A robot's wrist tilts between two cheeks. On one side its gear carries and locates it; on the other it needs a hollow pivot fixed to the cheek. Depths count inward from the cheek's outer seat, which lies in a recess 102 mm across and has an 82 mm bore 11 mm long and six M4 threads on a 91 mm circle. The turning wrist body begins at 13 mm. It holds an 80 mm lip seal from 13 to 18 mm, and a ball bearing with a 70 mm bore from 18.5 to 28.5 mm. A cable coiled inside the pivot swells to 69 mm across down to 15 mm deep, and a motor plug 28 by 18 mm must pass right through. The cover leaves at least 10 mm outside the seat. The wrist swings ±135° and brings about 1 kN in a crash stop. Plan for 400 a year.

The coil sets the inside and the bearing sets the outside, so this is a thin stepped ring. Steel C45, turned from bar, gives a stiff wall and lands that can be ground.

The bore is 74 mm as far as the coil reaches, which leaves 2.5 mm round it at its largest. Deeper in, it drops to 64 mm, so that 3 mm of wall remains under the 70 mm bearing. The plug passes easily.

The gear already locates the wrist sideways. A second fixed bearing would strain against it, so the journal is 69.99 mm, and the bearing slides on it with 0.3 mm to the shoulder.

The 80 mm step beyond is the seal's land, chamfered so that the lip slides on. Next comes a spigot of 81.96 mm for the cheek's bore. A flange, 100 mm across and 4 mm thick, takes the six M4 screws. Their heads end 8 mm out, under the cover.

The part in CadQuery (millimetres):

```python
"""Trunnion. z = 0 is the cheek's outer seat and z points outward, so depths into the cheek are negative."""

import cadquery as cq

LEAD = 0.5  # lead-in chamfer
PLAY = 0.04  # off a spigot that slips into an H7 bore
FLOAT = 0.3  # end play of a bearing ring that slides in its seat
CLEAR = {3: 3.4, 4: 4.5, 5: 5.5, 6: 6.6, 8: 9, 10: 11, 12: 13.5}
GAP = 49
TRUNNION_Y = -60
BARREL_HALF = 47

TRUNNION_BEARING, TRUNNION_SEAL = (70, 90, 10), (80, 90, 5)  # 6814 and its lip seal
TRUNNION_SPIGOT, TRUNNION_FLANGE, TRUNNION_SCREWS = 82, (100, 4), (6, 91)
BEARING_DEEP = TRUNNION_SEAL[2] + 0.5 + TRUNNION_BEARING[2]
C = LEAD
K5 = 0.01  # taken off the ground journal here, so that the bearing slides
JOURNAL_D, JOURNAL_END = TRUNNION_BEARING[0] - K5, TRUNNION_Y + BARREL_HALF - BEARING_DEEP  # the gear on the other side locates the wrist, so the bearing slides on the journal
SEAL_LAND, SPIGOT_END, COIL_ROOM = JOURNAL_END + TRUNNION_BEARING[2] + FLOAT, TRUNNION_Y + GAP, 74
SEAL_D, SPIGOT_D = TRUNNION_SEAL[0], TRUNNION_SPIGOT - PLAY
FLANGE_D, FLANGE_TOP = TRUNNION_FLANGE

# (diameter, z), chamfers included
TRUNNION = [
    (JOURNAL_D - 2 * C, JOURNAL_END), (JOURNAL_D, JOURNAL_END + C),
    (JOURNAL_D, SEAL_LAND),
    (SEAL_D - 2, SEAL_LAND), (SEAL_D, SEAL_LAND + 1),
    (SEAL_D, SPIGOT_END),
    (SPIGOT_D - 2 * C, SPIGOT_END), (SPIGOT_D, SPIGOT_END + C),
    (SPIGOT_D, 0),
    (FLANGE_D, 0),
    (FLANGE_D, FLANGE_TOP - C), (FLANGE_D - 2 * C, FLANGE_TOP),
    (COIL_ROOM + 3, FLANGE_TOP), (COIL_ROOM, FLANGE_TOP - 1.5),
    (COIL_ROOM, SEAL_LAND + 3),
    (64 + 2, SEAL_LAND + 3), (64, SEAL_LAND + 2),
    (64, JOURNAL_END + C), (64 + 2 * C, JOURNAL_END),
]

screws, screw_circle = TRUNNION_SCREWS

result = (
    cq.Workplane("XZ")
    .polyline([(d / 2, z) for d, z in TRUNNION])
    .close()
    .revolve(360, (0, 0, 0), (0, 1, 0))
    .faces(">Z")
    .workplane(origin=(0, 0, 0))
    .polarArray(screw_circle / 2, 0, 360, screws)
    .hole(CLEAR[4])
)
```
